The beam joins a drive wheel and a castor, and carries one side of a 300 kg load robot. Datum: wheel axle; forward is towards the castor.

- Gearhead: 70 mm nose, four M6 on 84 mm at 0, 90, 180 and 270°. It enters from the right on one side of the robot, from the left on the other.
- Pivot: 175 forward, at axle height; two flanged bushes, 23 outside, 15 long each.
- Castor shelf: top face 42 above the axle, centred 345 forward; three M8 screws from above, 30 apart. The castor's wheel sweeps a 70 radius up to axle height.
- Stop rod: M8, upright, 130 behind the axle; swing 3° each way.
- Frame plates bridge the beam 61 above the axle, from 109 to 203 forward.
- Load: 1.8 kN at the pivot, of which 0.85 kN goes to the castor when its wheel trails 25 mm forwards, and 1.0 kN when it trails 25 mm backwards; double for bumps.
- 200 a year.

Three bores and two sets of screws have to keep their places to each other, so the beam is milled from one piece of 6061-T6, 30 mm thick. That thickness just takes the two 15 mm bushes end to end.

The gearhead's screw holes go right through and both faces are alike, so the same rocker serves left and right. Its top stays flat at 50 mm under the frame's plates, which leaves room for the swing. Only beyond them does it climb to the nose. The underside rises too, over the castor's sweep.

I check the nose, where the beam is low. With the castor trailing forwards, 850 N acts 55 mm from the last screw hole: 46.8 N m on a section 21 wide and 24 high gives 23 MPa, or 46 with bumps. The deep middle has metal to spare, so two round windows, 50 and 25 mm, lighten it. The tail is 20 mm high with a 12 mm hole, which lets the beam tilt round the 8 mm rod.

The part in FreeCAD (millimetres):

```python
"""Rocker. The bogie's beam: the axle lies at the origin, the castor under the nose at -x, the stop rod at +x; y is up. Both faces take a gearhead, so it serves both sides."""

import math
import FreeCAD as App
import Part
from FreeCAD import Vector

CASTOR = (231, 345)
CASTOR_H = 105
WHEEL_D = 150
ROCKER_T = 30
ROCKER_R = 50
BOSS_R = 22
TAIL_H = 20
TAIL_END = 146
PIVOT_Y = -175
ROD_Y = 130
ROD_HOLE = 12
ROCKER_HOLES = [((-82, 4), 50), ((-132, 12), 25)]  # centre and diameter
NOSE_H, NOSE_END, NOSE_ROOT, NOSE_RISE, NOSE_SCREWS, BOGIE_SHELF_T = 24, -390, -285, -215, (-30, 0, 30), 12
GEAR_NOSE = 70
GEAR_PCD = 84
BUSH_D = 23
Z_AXLE = WHEEL_D / 2
NOSE_SOLE = CASTOR_H + BOGIE_SHELF_T - Z_AXLE
CLEAR = {3: 3.4, 4: 4.5, 5: 5.5, 6: 6.6, 8: 9, 10: 11}


def circle_of(pcd, angles):
    return [(pcd / 2 * math.cos(math.radians(a)), pcd / 2 * math.sin(math.radians(a))) for a in angles]


GEAR_HOLES = circle_of(GEAR_PCD, (0, 90, 180, 270))


def holes(points, d):
    """Round holes through the rocker's thickness."""
    return [Part.makeCylinder(d / 2, ROCKER_T, Vector(x, y, 0)) for x, y in points]


def drilled(places, d, depth):
    """Holes down the y of each place."""
    return [Part.makeCylinder(d / 2, depth, place, Vector(0, -1, 0)) for place in places]


def polyline(*points):
    return Part.makePolygon([Vector(x, y, 0) for x, y in points]).Edges


def arc(start, middle, end):
    return Part.Arc(Vector(*start, 0), Vector(*middle, 0), Vector(*end, 0)).toShape()


lean = math.asin((ROCKER_R - BOSS_R) / -PIVOT_Y)
nx, ny, tail, crown = -math.sin(lean), math.cos(lean), TAIL_H / 2, NOSE_SOLE + NOSE_H
shoulder, neck = ROCKER_R * math.sqrt(0.5), ROCKER_R * math.sqrt(2) - tail
belly, knee = (ROCKER_R * nx, -ROCKER_R * ny), (PIVOT_Y - 8, (nx * (PIVOT_Y - 8) - ROCKER_R) / ny)
mid = math.radians(67.5)

outline = [arc((shoulder, shoulder), (ROCKER_R * math.cos(mid), ROCKER_R * math.sin(mid)), (0, ROCKER_R))]
outline += polyline((0, ROCKER_R), (NOSE_RISE, ROCKER_R), (NOSE_ROOT, crown), (NOSE_END, crown), (NOSE_END, NOSE_SOLE), (NOSE_ROOT, NOSE_SOLE), knee, belly)
outline += [arc(belly, (0, -ROCKER_R), (shoulder, -shoulder))]
outline += polyline((shoulder, -shoulder), (neck, -tail), (TAIL_END, -tail), (TAIL_END, tail), (neck, tail), (shoulder, shoulder))
p = Part.Face(Part.Wire(outline)).extrude(Vector(0, 0, ROCKER_T))

# the upright edges at the bends
bends = [e for e in p.Edges if abs(e.CenterOfMass.z - ROCKER_T / 2) < 0.01
         and any(abs(e.CenterOfMass.x - x) < 0.01 for x in (neck, knee[0], NOSE_RISE, NOSE_ROOT))]
p = p.makeFillet(30, bends)

cutters = holes([(0, 0)], GEAR_NOSE)
cutters += holes([(PIVOT_Y, 0)], BUSH_D)
cutters += holes(GEAR_HOLES, 6)
for centre, d in ROCKER_HOLES:
    cutters += holes([centre], d)
p = p.cut(cutters)

mouths = [e for e in p.Edges if isinstance(e.Curve, Part.Circle)
          and min(abs(e.Curve.Radius - GEAR_NOSE / 2), abs(e.Curve.Radius - BUSH_D / 2)) < 0.01]
p = p.makeChamfer(0.5, mouths)

rod = drilled([Vector(ROD_Y, tail, ROCKER_T / 2)], ROD_HOLE, TAIL_H)
screws = drilled([Vector(x - CASTOR[1], crown, ROCKER_T / 2) for x in NOSE_SCREWS], CLEAR[8], NOSE_H)
p = p.cut(rod + screws)

result = p
Part.show(result)
```
